A desk's rounded lid turns 65° about a level axis, carried by a steel plate at each end. This block joins lid and plate, two to a desk and 48 a year. Radii are from that axis; angles count from the front, up and over. The lid's wooden end rail spans radii 235 to 265, up to 104°. The plate's near face is 20 mm outside the rail's outer face. Between them stands a fixed wall whose edge is at radius 233, and curved trim lies above at radius 258, so the block travels in that gap. It also stops the lid: buffers meet it on radial faces, at 68° when shut and at 169° when open. A hand on the lid can put 55 N through one block along the arc. It is out of sight, indoors.

The stops settle the length. They are 101° apart and the lid turns 65°, so the block spans the other 36°, from 68° to 104° when shut. Its ends are cut radially and meet the buffers flat.

The gap runs from radius 233 to 258. The block takes 235 to 256, which leaves 2 mm on either side for error in the hinge and movement of the wood. Its thickness is the 20 mm between rail and plate.

I make it of walnut, cut flat on the router, and keep varnish off the face that is glued to the wooden rail. The glued face is about 21 x 154 mm, and 55 N is nothing to it. Four 4 mm holes, 9° apart along the middle radius, let 3.5 mm screws pass from the plate through the block into the rail.

The model, in CadQuery:

```python
"""Sector block. It reaches from the end rail to the steel plate, over the fixed wall's edge, and meets the buffers."""

import cadquery as cq
from math import cos, radians, sin

RIM_IN, RIM_OUT, END_RAIL_W = 235, 256, 20
SECTOR_FROM, SECTOR_TO = 68, 104  # the lid hangs by its rear part, so that the desk's side walls have no slot
SECTOR_SCREWS = (72.5, 81.5, 90.5, 99.5)
RIM_MID = (RIM_IN + RIM_OUT) / 2


def polar(r, angle):
    """A place (x, y) from the lid's axis, with x to the rear and y up."""
    return -r * cos(radians(angle)), r * sin(radians(angle))


def arc_band(inner, outer, start, end):
    """A ring round the lid's axis, between two of its angles."""
    middle = (start + end) / 2
    return (
        cq.Workplane("XY")
        .moveTo(*polar(inner, start))
        .lineTo(*polar(outer, start))
        .threePointArc(polar(outer, middle), polar(outer, end))
        .lineTo(*polar(inner, end))
        .threePointArc(polar(inner, middle), polar(inner, start))
        .close()
    )


block = (
    arc_band(RIM_IN, RIM_OUT, SECTOR_FROM, SECTOR_TO)
    .extrude(END_RAIL_W)
    .faces(">Z")
    .workplane(origin=(0, 0, 0))
    .pushPoints([polar(RIM_MID, a) for a in SECTOR_SCREWS])
    .hole(4)
)

result = block
```
